Hoses run through a robot's forearm in a thin tube of 53 mm outside diameter. At the front, the tube leaves the forearm through the end wall of the fork, which is 6 mm thick and bored right through at 60 mm. Design the ring that fixes and centres the tube there, turning with the forearm. Zero is the wall's front face, forward positive; the tube ends at +2 mm. Behind the wall is a room full of gear grease, which must not reach the hoses. In front, the wrist's corners sweep past at +4.8 mm. The load is light: the tube's weight and hoses that rub and tug as the wrist bends. There is one in each robot, 1,500 a year.

The gap between tube and bore is 3.5 mm all round, and it has to be both filled and sealed. I turn a ring from 6061-T6, anodise it and bond it to forearm and tube, because a continuous glue line also keeps the grease back and needs no screws in so thin a ring.

The spigot is 59.92 mm across and 6 mm long, as the wall is thick, so it ends flush with the wall's back. The inside is 53.12 mm. That leaves 0.04 and 0.06 mm on the radius for glue, close enough to centre the tube.

A flange 70 mm wide sets the depth against the wall. It is 2 mm thick, flush with the tube's end, and leaves 2.8 mm to the sweeping wrist.

The part in OpenSCAD (millimetres):

```openscad
// Guide collar.

$fn = 180;

SLIP = 0.02;
EASY = 0.06;
GUIDE_D = 53;
COLLAR_D = 60;

bore_r = GUIDE_D / 2 + EASY;
collar_r = COLLAR_D / 2 - 2 * SLIP;
flange_r = 35;
bottom = -6;
top = 2;
lead_in = 0.4;

// A profile (r, z), given anticlockwise, with a lead-in chamfer on each square outside corner.
COLLAR_PROFILE = [
    [bore_r, bottom + lead_in],
    [bore_r + lead_in, bottom],
    [collar_r - lead_in, bottom],
    [collar_r, bottom + lead_in],
    [collar_r, 0],
    [flange_r - lead_in, 0],
    [flange_r, lead_in],
    [flange_r, top - lead_in],
    [flange_r - lead_in, top],
    [bore_r + lead_in, top],
    [bore_r, top - lead_in]
];

rotate_extrude()
    polygon(COLLAR_PROFILE);
```
